- Purpose: keep branches and knocks off a work lamp at the front of a mower.
- Datum: y from the machine's middle, z from the top of the frame's front member, x forward from the lamp's foot.
- Lamp: y 152 to 260, z 15 to 61, x −8 to 30. It shines forward and needs air behind it.
- Front member, 4 mm thick: a 9 mm hole at x 0, y 96, and a slot at y 273.5 to 278, 16.6 mm long in x.
- The other lamp has the same points mirrored to negative y.
- Load: a branch pressing down with 100 N.
- Rain and vibration.
- 1,000 a year.

A bridge over the lamp, open in front and behind, guards it from above and lets light and air pass. I cut a 62 mm wide strip of 2 mm DC01, bend it three times and powder coat it.

The roof's underside is at z 76, 15 mm above the lamp. The inner web leans in from the foot and clears the lamp's upper corner by nearly 6 mm. The legs stand 160 mm apart. With 100 N midway between them, and neither leg taken as clamped, the roof bends at 4.0 N m / 41.3 mm³ = 97 MPa.

Only the foot is bolted, with one M8. The outer leg narrows to a 16 mm tab that drops into the slot, while its shoulders stand on the member. The tab stops the hood turning about its bolt and saves a second one.

The front edge stands at x 35, 5 mm ahead of the lamp's face. With its edges at x 27 and −27 the strip would be symmetrical, but the lamp would stand 3 mm ahead of it, and a branch lying across the front would meet the lamp first. On the outer leg the front edge runs straight down to z 15, the lamp's underside, before it tapers.

The rear edge stays at x −27, because a lever of the deck's lift comes within 8 mm of it. With the hole and the tab at x 0 the strip isn't symmetrical fore and aft, so the other lamp's hood is the same blank bent the other way.

The part in build123d (millimetres):

```python
"""Lamp hood. The left one, standing on z = 0; the right one is the same blank bent the other way."""

from build123d import *

CLEAR = {3: 3.4, 4: 4.5, 5: 5.5, 6: 6.6, 8: 9, 10: 11, 12: 13}  # clearance holes
SHEET = 2
FRAME_Y, SIDE_T, FRAME_TOP = 283, 5, 306
INSIDE_Y = FRAME_Y - SIDE_T
MEMBER_T = 4
HOOD_REAR, HOOD_FRONT = -27, 35  # the lamp's face stands at 30
LAMP_RISE = 15  # up to the lamp's underside
HOOD_TOP = 384
HOOD_BOLT_Y = 96
HOOD_FOOT, HOOD_KNEE, HOOD_SHOULDER, HOOD_TAB = 80, 115, 153, 16
UP = (Align.CENTER, Align.CENTER, Align.MIN)


def outline(*corners):
    """A face through corners (x, y), or (x, y, radius) where one is rounded."""
    with BuildSketch() as face:
        Polygon(*[corner[:2] for corner in corners], align=None)
        for x, y, radius in (corner for corner in corners if len(corner) > 2):
            fillet(face.vertices().sort_by_distance((x, y, 0))[0], radius)
    return face.sketch


def folded(points, thickness, radius=None):
    """The section of a bent sheet that lies to the left of the line through points."""
    radius = radius or thickness
    ways = [(Vector(b) - Vector(a)).normalized() for a, b in zip(points, points[1:])]
    near, far = [], []
    for point, before, after in zip(points, [ways[0], *ways], [*ways, ways[-1]]):
        left = Vector(-before.Y - after.Y, before.X + after.X) * (thickness / (1 + before.dot(after)))
        turn = before.cross(after).Z
        radii = [(), ()] if abs(turn) < 1e-6 else [(radius + thickness,), (radius,)][::1 if turn > 0 else -1]
        near.append((*point, *radii[0]))
        far.append((point[0] + left.X, point[1] + left.Y, *radii[1]))
    return outline(*near, *far[::-1])


top, leg = HOOD_TOP - FRAME_TOP - SHEET, INSIDE_Y - 2 * SHEET
with BuildPart() as hood:
    with BuildSketch(Plane.YZ.offset(HOOD_REAR)):
        add(folded([(HOOD_FOOT, 0), (HOOD_KNEE, 0), (HOOD_SHOULDER, top), (leg, top), (leg, -MEMBER_T)], SHEET))
    extrude(amount=HOOD_FRONT - HOOD_REAR)
    with BuildSketch(Plane.XZ.offset(-leg)):  # the outer leg tapers to a tab
        add(outline((HOOD_FRONT, LAMP_RISE), (HOOD_TAB / 2 + 5, 0), (HOOD_TAB / 2, 0), (HOOD_TAB / 2, -MEMBER_T), (HOOD_FRONT, -MEMBER_T)))
        add(outline((HOOD_REAR, -MEMBER_T), (-HOOD_TAB / 2, -MEMBER_T), (-HOOD_TAB / 2, 0), (-HOOD_TAB / 2 - 5, 0), (HOOD_REAR, top - 45)))
    extrude(amount=-SHEET, mode=Mode.SUBTRACT)
    with Locations((0, HOOD_BOLT_Y)):
        Cylinder(CLEAR[8] / 2, SHEET, align=UP, mode=Mode.SUBTRACT)

result = hood.part
```
